The nose of a robot vacuum rests on a small swivelling roller; this part holds the roller. Heights are above the floor, and the swivel axis is the datum. Sizes in mm.
- Roller: 24 across, 16 wide, on a fixed steel axle of 3 x 22. The axle lies 12 high and 6 behind the swivel axis.
- Swivel: a steel stem of 5 mm with a head of 8 x 1.4. It must turn with this part; its upper end turns in the chassis.
- The chassis has a round well, 43.4 across at its narrowest and open below. Its flat roof at 33.1 takes the upward load.
- The load is 10 N at rest, with knocks when the nose drops off a 12 mm sill.
- Hair and grit lie on the floor, and nobody oils it.
- 30,000 a year.

With no oil and a plastic roof to turn against, the fork should be its own bearing, so I mould it in acetal. A neck rises to 33 mm and slides on the well's roof. The stem guides, and also keeps the fork from tipping, since the load stands 6 mm behind the swivel axis and the neck reaches out only 4.7 mm. Even the whole moment, 10 N x 6 mm = 60 N mm, bends 5 mm of steel at only 5 MPa. The stem is pressed into a 4.95 mm bore, with its head under the fork.

Two cheeks, 2.6 mm thick and 12 mm long, hang on either side of the roller with 0.4 mm of play. The axle is pressed through both, so the roller turns on steel that doesn't move.

Hair is what stops small casters. A round skirt, 41.2 mm across, hangs from the fork's roof down to 15 mm and nearly fills the well, so little gets up to the swivel. The roof lies at 26 mm, 2 mm above the roller. Neck, skirt and cheeks all draw upward or downward; only the two axle holes need slides.

The part in CadQuery (millimetres):

```python
"""Caster fork."""

import cadquery as cq

WALL = 2
DRAFT = 0.6  # degrees
TIGHT = 0.05
CASTER_TRAIL = 6
CASTER_R = 12
CASTER_W = 16
FORK_R = 20.6
FORK_ROOF = 26
FORK_TOP = 33
STEM_D = 5

FORK_SKIRT, FORK_CHEEK = 15, CASTER_W / 2 + 0.4

body = (
    cq.Workplane("XZ")
    .polyline([
        (0, FORK_TOP), (4.7, FORK_TOP), (4.8, FORK_ROOF + WALL), (FORK_R - 0.2, FORK_ROOF + WALL), (FORK_R, FORK_SKIRT),
        (FORK_R - 1.8, FORK_SKIRT), (FORK_R - 2, FORK_ROOF), (0, FORK_ROOF),
    ])
    .close()
    .revolve(360, (0, 0, 0), (0, 1, 0))
)
body = body.edges("%CIRCLE").edges(cq.selectors.RadiusNthSelector(2)).fillet(1.2)  # under the roof
body = body.edges("%CIRCLE").edges(cq.selectors.RadiusNthSelector(-2)).fillet(3)  # shoulder

cheek = (
    cq.Workplane("XY", origin=(FORK_CHEEK + 1.3, CASTER_TRAIL, FORK_ROOF))
    .placeSketch(cq.Sketch().rect(2.6, 12).vertices().fillet(1))
    .extrude(-(FORK_ROOF - (CASTER_R - 4.5)), taper=DRAFT)
)

stem_bore = (
    cq.Workplane("XY", origin=(0, 0, FORK_ROOF))
    .circle((STEM_D - TIGHT) / 2)
    .extrude(FORK_TOP - FORK_ROOF)
)

# The axle's press bore, with a lead-in at each mouth.
mouth, bore_r, lead = FORK_CHEEK + 2.6, (3 - TIGHT) / 2, 0.45
axle_bore = (
    cq.Workplane("XY", origin=(0, CASTER_TRAIL, CASTER_R))
    .polyline([
        (-mouth, 0), (mouth, 0), (mouth, bore_r + lead), (mouth - lead, bore_r),
        (lead - mouth, bore_r), (-mouth, bore_r + lead),
    ])
    .close()
    .revolve(360, (0, 0, 0), (1, 0, 0))
)

result = body.union(cheek).union(cheek.mirror("YZ")).cut(stem_bore).cut(axle_bore)
```
